The pod on the drone's left wing tip houses a motor and its speed controller and joins them to the wing. Take x from the nose cap's front face, on the pod's axis.

The cap is 40 mm across, ends at x -3 and plugs in with a 36.7 mm spigot; its barbs reach 38 mm across near x -15.7. The motor, 34 across and 20.5 long, sits on a plate 33 x 19 x 5 mm whose back is at x -47.5. Four radial M2 screws hold the plate. The drive leans 3 degrees upward, square to the wing, crossing the pod's axis at x -24.

Two carbon spars, 8 and 7 mm, arrive from inboard and behind, 17 degrees above level and swept 24 degrees. They aim at x -51 and -81 and stop 13.6 and 5.6 mm short of the axis. A fin's tab, 22 x 3 mm, enters at x -72, outward and up at 45 degrees, to 16.5 mm from the axis. The leads arrive in a duct 10 mm wide, parallel to the spars and aimed at x -96. Seen from behind, the rotor turns anticlockwise. Thrust is 9 N, and about 33 W of heat must leave with the air. 150 a year.

A leaning motor seat, two swept spar sockets and a fin slot inside one thin shell would need a mould with many slides. At 150 a year I sinter the pod in PA12 with a 1 mm wall.

It keeps the cap's 40 mm diameter past the motor, then tapers to a point at x -193. Inside, 38 mm leaves about 1.2 mm round the motor at the tightest place, where the lean brings it nearest the wall. The plate drops in from the front onto a ring with a 1.2 mm ledge, and its four screws are countersunk in the wall. A groove behind the mouth takes the cap's barbs.

The spar sockets are blind and 0.3 mm over size for glue, and a slot behind them passes the leads. Air leaves by two slots, 36 x 8 mm, above and below, about 550 mm² together. The drone stands nose up, and with no hole below the air slots' end at x -152, about 5 cm³ of water stays in the tip. So a 4 mm hole on the low inboard side, at x -178.5, drains it at the bottom of the hollow. It cuts 0.5 mm into the hollow's floor at x -180, so that no lip holds water back. Underneath is a low hollow skid, and a sunk arrow shows the rotor's direction.

The part in build123d (millimetres):

```python
"""Front left pod."""

import math
from collections import namedtuple
from functools import cache
from build123d import *

FRONT_POD = (618, 336, -103.5)  # middle of the left pod's face
LEFT = 1
TAB_PLAY = 0.1
SOCKET_FLOOR, SOCKET_PLAY = 7, 0.2
ROOT_FLOAT = 1.5  # only for a panel with a pin; this wing has none
Panel = namedtuple("Panel", "pod slope camber rows sweep spars pin lead_x ribs socket socket_wall deck cant")
WING = Panel(FRONT_POD, -17, 0.03, [(0, -24, 100), (-340, -141, 222)], 24, [(-51, 8, 352), (-81, 7, 360)], None, -96, (-62, -112, -162, -212, -262), 36, 2.4, 1.5, 3)
FIN_SLOPE = 45
END_RIB = 1
GLUE_PLAY = 0.3
LEAD_SLOT, LEAD_SLOT_Z = (10, 5.4), -0.4  # the duct and the slot in the pod
PLUG_HEAD = 12
FIN_TAB, FIN_TAB_X, FIN_TAB_R = (22, 3), -72, 16.5
POD_R, POD_FRONT, POD_STRAIGHT, POD_TIP, POD_POINT = 20, -3, -75, (-191, 2.3), -192.8
POD_CURVE = [(-115, 18), (-150, 12)]
POD_WALL, POD_BORE, POD_ROOM_END = 1, 18.5, (-180, 3.9)
SKID = [(0, 2.5, 1), (-10, 7.5, 2), (-20, 11, 3), (-30, 13.5, 3.5), (-40, 15, 3.5), (-48, 15, 3.5), (-55, 12.5, 3), (-60, 7.5, 2), (-64, 1.5, 1)]  # x, height, half width
SKID_FOOT = 16
SKID_X = -42
ARROW, ARROW_X = (6, 8, 0.6), -10  # wide, long, deep: the way that the rotor turns, which the propeller's hub shows too
OUTLET_X, OUTLET = -134, (36, 8)  # cooling air leaves by a slot above and one below
DRAIN, DRAIN_X, DRAIN_ANGLE = 4, -178.5, 135  # a small hole low on a front pod's inboard side, so many degrees from upright; it cuts into the hollow's rear end, which is the bottom when the drone stands nose up
CANT_X = -24  # a drive's axis crosses its pod's here
SEAT, SEAT_R, SEAT_AIR = (-41, -49.5), 15.3, (11, 18)  # ring that takes the motor mount; it is open to that radius outboard of y
POD_SCREW_ANGLES, POD_SCREW_R = (-20, 20, 160, 200), 18.6  # from upright
COWL_PLAY = 0.15
BARB_X = -15
BARB_END = -19
BARB = 0.5
MOTOR_X = -42.5
MOUNT_D = 33
MOUNT_W = 19
MOUNT_T = 5
MOUNT_PLAY = 0.15
MOUNT_BACK = MOTOR_X - MOUNT_T
M2 = 2
M2_CLEAR = 2.2
M2_SINK = 4.5
FAR = 200  # reach of a cut that goes right through
BASE = (Align.CENTER, Align.CENTER, Align.MIN)
TOP = (Align.CENTER, Align.CENTER, Align.MAX)


def spar_reach(panel):
    """From the pod's axis to the aircraft's middle, along a spar."""
    return panel.pod[1] / math.cos(math.radians(panel.slope)) / math.cos(math.radians(panel.sweep))


def spar_plane(panel, x, out, side=LEFT):
    """Across a spar, so far out from the aircraft's middle; z points outward along it, y out of the panel's face. In the panel's frame."""
    sweep = math.radians(panel.sweep)
    way = Vector(math.sin(sweep), side * math.cos(sweep), 0)
    return Plane(Vector(x, 0, 0) - way * (spar_reach(panel) - out), x_dir=Vector(0, 0, 1).cross(way), z_dir=way)


def rods(panel):
    """Spars and pin: x, diameter, and where each begins and ends along it."""
    start = SOCKET_FLOOR + PLUG_HEAD
    pins = [(*panel.pin[:2], SOCKET_FLOOR + ROOT_FLOAT, SOCKET_FLOOR + ROOT_FLOAT + panel.pin[2])] if panel.pin else []
    return [(x, d, start, start + length) for x, d, length in panel.spars] + pins


@cache
def pod_body(grow=0):
    """The pod's outer shape, grown all round, from the cowl's joint to the point."""
    point = (POD_POINT, 0)
    with BuildPart() as body:
        with BuildSketch():
            with BuildLine():
                Polyline(point, (POD_FRONT, 0), (POD_FRONT, POD_R + grow), (POD_STRAIGHT, POD_R + grow))
                curve = Spline(*[(x, r + grow) for x, r in ((POD_STRAIGHT, POD_R), *POD_CURVE, POD_TIP)], tangents=[(-1, 0), (-1, -0.25)])
                if grow:
                    Line(curve @ 1, point)
                else:
                    TangentArc(curve @ 1, point, tangent=curve % 1)
            make_face()
        revolve(axis=Axis.X)
    return body.part.rotate(Axis.X, 115)


def canted(panel, side=LEFT):
    """A drive's frame in its pod's: tipped about the panel's span."""
    span = Pos(CANT_X, 0, 0) * Rot(side * panel.slope, 0, 0)
    return span * Rot(0, -panel.cant, 0) * span.inverse()


def pod_screw_places(drive):
    return [drive * Rot(angle, 0, 0) * Pos(MOTOR_X - MOUNT_T / 2, 0, POD_SCREW_R) for angle in POD_SCREW_ANGLES]


def mount_outline(play=0):
    with BuildSketch() as sketch:
        Circle(MOUNT_D / 2 + play)
        Rectangle(MOUNT_W + 2 * play, FAR, mode=Mode.INTERSECT)
    return sketch.sketch


def low_fin(rows, start, way, wall=0):
    with BuildPart() as fin:
        for x, high, wide in rows:
            with BuildSketch(Plane.YZ.offset(start + x)):
                with Locations((0, way * SKID_FOOT)):
                    Ellipse(wide - wall, high - wall)
        loft()
    return fin.part


def pod_shell(panel, skid_x, skid_way, hand, fin):
    """A left pod: its hollow low fin, the canted seat of the motor mount, and sockets for the panel's spars and the tall fin."""
    turn, fin_turn, inner, drive = Rot(panel.slope, 0, 0), Rot(FIN_SLOPE, 0, 0), POD_R - POD_WALL, canted(panel)
    (seat_front, seat_back), mount_back = SEAT, Plane(drive * Plane.YZ.offset(MOUNT_BACK).location)
    with BuildPart() as airways:
        with Locations(Plane.YZ.offset(MOUNT_BACK)):
            Cylinder(SEAT_AIR[1], POD_R)
        with Locations(mount_back):
            Box(2 * SEAT_AIR[0], FAR, FAR, mode=Mode.SUBTRACT)
    with BuildPart() as room:
        with BuildSketch():
            with BuildLine():
                groove, core = POD_BORE + BARB + COWL_PLAY, SEAT_R - 2
                Polyline(POD_ROOM_END, (POD_ROOM_END[0], 0), (POD_FRONT, 0), (POD_FRONT, POD_BORE + 0.4), (POD_FRONT - 0.6, POD_BORE),
                         (BARB_X - TAB_PLAY, POD_BORE), (BARB_X - TAB_PLAY - BARB - COWL_PLAY, groove), (BARB_END - 0.5, groove), (BARB_END - 1, inner),
                         (seat_front + 1, inner), (seat_front, core), (seat_back, core), (seat_back - 3, inner), (POD_STRAIGHT, inner))
                Spline(*[(x, r - POD_WALL) for x, r in ((POD_STRAIGHT, POD_R), *POD_CURVE)], POD_ROOM_END, tangents=[(-1, 0), (-1, -0.24)])
            make_face()
        revolve(axis=Axis.X)
        with Locations(mount_back):
            Cylinder(SEAT_R, POD_R)
        extrude(mount_back * mount_outline(MOUNT_PLAY), amount=2 * MOUNT_T, dir=mount_back.z_dir)
        add(airways.part)
        for x, d, _, end in rods(panel)[: len(panel.spars)]:
            with Locations(turn * spar_plane(panel, x, end + END_RIB).location):
                Cylinder((d + GLUE_PLAY) / 2 + POD_WALL, 2 * POD_R, align=TOP, mode=Mode.SUBTRACT)
        if fin:
            with Locations(fin_turn * Pos(FIN_TAB_X, FIN_TAB_R - END_RIB, 0)):
                Box(FIN_TAB[0] + 2 * END_RIB, POD_R, FIN_TAB[1] + 2 * END_RIB, align=(Align.CENTER, Align.MIN, Align.CENTER), mode=Mode.SUBTRACT)
    with BuildPart() as pod:
        add(low_fin(SKID, skid_x, skid_way))
        add(pod_body())
        add(room.part, mode=Mode.SUBTRACT)
        add(low_fin(SKID[2:-2], skid_x, skid_way, POD_WALL), mode=Mode.SUBTRACT)
        with BuildSketch(Plane.XY.offset(skid_way * (POD_R - ARROW[2]))):
            point = hand * skid_way * ARROW[1] / 2
            Polygon((ARROW_X - ARROW[0] / 2, -point), (ARROW_X + ARROW[0] / 2, -point), (ARROW_X, point), align=None)
        extrude(amount=POD_WALL, dir=(0, 0, skid_way), mode=Mode.SUBTRACT)
        for x, d, _, end in rods(panel)[: len(panel.spars)]:
            with Locations(turn * spar_plane(panel, x, end + SOCKET_PLAY).location):
                Cylinder((d + GLUE_PLAY) / 2, 2 * POD_R, align=TOP, mode=Mode.SUBTRACT)
        with BuildSketch(Plane(turn * spar_plane(panel, panel.lead_x, spar_reach(panel) - POD_R / 2).location)):
            with Locations((0, LEAD_SLOT_Z)):
                SlotOverall(*LEAD_SLOT)
        extrude(amount=-POD_R, mode=Mode.SUBTRACT)
        if fin:
            with Locations(fin_turn * Pos(FIN_TAB_X, FIN_TAB_R - TAB_PLAY, 0)):
                Box(FIN_TAB[0] + SOCKET_PLAY, POD_R, FIN_TAB[1] + SOCKET_PLAY, align=(Align.CENTER, Align.MIN, Align.CENTER), mode=Mode.SUBTRACT)
            with Locations(Rot(DRAIN_ANGLE, 0, 0) * Pos(DRAIN_X, 0, 0)):
                Cylinder(DRAIN / 2, POD_R, align=BASE, mode=Mode.SUBTRACT)
        with BuildSketch():
            with Locations((OUTLET_X, 0)):
                SlotOverall(*OUTLET)
        extrude(amount=POD_R, both=True, mode=Mode.SUBTRACT)
        with Locations(*pod_screw_places(drive)):
            Cylinder(M2_CLEAR / 2, POD_SCREW_R - SEAT_R, align=TOP, mode=Mode.SUBTRACT)
            Cone(M2 / 2, M2_SINK / 2, (M2_SINK - M2) / 2, align=TOP, mode=Mode.SUBTRACT)
            Cylinder(M2_SINK / 2, MOUNT_T, align=BASE, mode=Mode.SUBTRACT)
    return pod.part


@cache
def make_front_left_pod():
    return pod_shell(WING, SKID_X, -1, LEFT, True)


result = make_front_left_pod()
```
